Nylon track wheels run on two sealed 6004 bearings each, 20 x 42 x 12. Nylon creeps and swells with water, so a bearing pressed straight into it works loose. Design a seat to go between them, one at each end of the wheel.

Take the bearing's outer side face as datum. The smallest wheel is 92 across, and a groove for the track's guides, 48 across at its root, begins 21 inboard of that face at one end of the wheel and 19 at the other. The wheel's bore will be cut to suit your part. A tube between the inner rings sets the distance between the bearings, so your part must let them find their place against it.

A knock puts 6 kN on the wheel, about half on each bearing. Mine water and coal slurry surround it. Quantity: 240 a year.

The seat must hold the bearing by steel and the nylon by something better than friction. A cup turned from S235 bar does both: a smooth bore inside, and twelve straight-sided teeth milled along its barrel, which sit in slots in the wheel.

A knurl would miss the second. It would stand only 0.1 over the wheel's 50 bore, while nylon soaked through grows about 2% and opens that bore by 50 x 0.02 = 1 mm, so the cup would work loose. The teeth are 6 wide and 3 high. As the bore grows, 2.5 of their height stays in the nylon and their flanks keep the wheel centred. They stop 2 short of the flange, where a 4 mm cutter runs out, and are chamfered 0.5 at the other end, so 10.5 of their length bears. A 3 kN knock puts about 2 x 3,000 / 12 = 500 N on the hardest-pressed flank, or 500 / (2.5 x 10.5) = 19 MPa, which wet nylon bears.

The wheel's designer is asked for twelve slots round the bore at each end, 5.9 wide and 5 deep. Soaked, they open to 5.9 x 1.02 = 6.02, so the teeth gain hardly any play. The 2 beyond the teeth leave room for the round corners of a 4 mm cutter, and the smallest wheel keeps (92 - 60) / 2 = 16 of nylon outside the slots.

The bore is 41.98, a light press on the 42 bearing. A shoulder 3 thick, open to 36, backs the outer ring. The barrel is 50.1 across and 13 long, a light press in the dry wheel. Between its chamfer and the gap under the flange, 11 of that length touches the nylon, and the teeth take 12 x 6 = 72 of its 157 round, which leaves 0.54. Even without the teeth's help, a 3 kN knock would press on the dry nylon with 3,000 / (50 x 11 x 0.54) = 10 MPa. That is more than the 6 under a bare bearing, but dry nylon bears it easily.

The cup ends 15 inboard of the bearing's face, so at least 4 mm remains before the groove.

A flange 62 across and 3 thick gives the press a face to push on. It isn't meant to seat: the cup is pressed in until its bearing meets the tube between the inner rings, and the wheel is cut to leave a gap under the flange, into which the nylon can swell. The two flanges stand 94 apart, and soaked nylon of that length grows by 94 x 0.02 = 1.9, so the gap must be at least 1 at each end, or the swelling forces the cups apart and loads the bearings.

The part in build123d (millimetres):

```python
"""Bearing cup."""

from build123d import *

WHEEL_BEARING = (20, 42, 12, 27)  # 6004: bore, outside, width, inner ring
SEAT_BORE, HUB_SEAT, HUB_FLANGE, HUB_WEB = 36, 50, 62, 3  # the shoulder's opening, the wheel's bore for the barrel, the flange, and the thickness of flange and shoulder
GRIP = 0.02
BARREL_GRIP = 0.1  # while the wheel is dry
TEETH, TOOTH_W, TOOTH_H, RUN_OUT = 12, 6, 3, 2  # they hold the soaked wheel, and stop short of the flange, where their cutter runs out


def half_section(*points):
    """The half section of a turned piece on XZ, from (diameter, z) or (diameter, z, chamfer) round its outline."""
    corners, flat = [], [Vector(p[0] / 2, p[1]) for p in points]
    for k, (p, here) in enumerate(zip(points, flat)):
        beside = (flat[k - 1], flat[(k + 1) % len(flat)])
        corners += [here + (other - here).normalized() * p[2] for other in beside] if len(p) > 2 else [here]
    with BuildSketch(Plane.XZ) as sketch:
        Polygon(*[(c.X, c.Y) for c in corners], align=None)
    return sketch.sketch


seat, wide, barrel = WHEEL_BEARING[1] - GRIP, WHEEL_BEARING[2], HUB_SEAT + BARREL_GRIP
with BuildPart() as tooth:  # its foot reaches 2 into the barrel
    with Locations((HUB_SEAT / 2 - 2, 0, -wide - HUB_WEB)):
        Box(TOOTH_H + 2, TOOTH_W, wide + 1 - RUN_OUT, align=(Align.MIN, Align.CENTER, Align.MIN))
    chamfer(tooth.edges().group_by(Axis.Z)[0], 0.5)

with BuildPart() as cup:
    revolve(half_section((SEAT_BORE, -wide - HUB_WEB), (barrel, -wide - HUB_WEB, 1), (barrel, 1 - HUB_WEB), (HUB_FLANGE, 1 - HUB_WEB), (HUB_FLANGE, 1, 0.5), (seat, 1, 0.8), (seat, -wide), (SEAT_BORE, -wide)), Axis.Z)
    with PolarLocations(0, TEETH):
        add(tooth.part)

result = cup.part
```
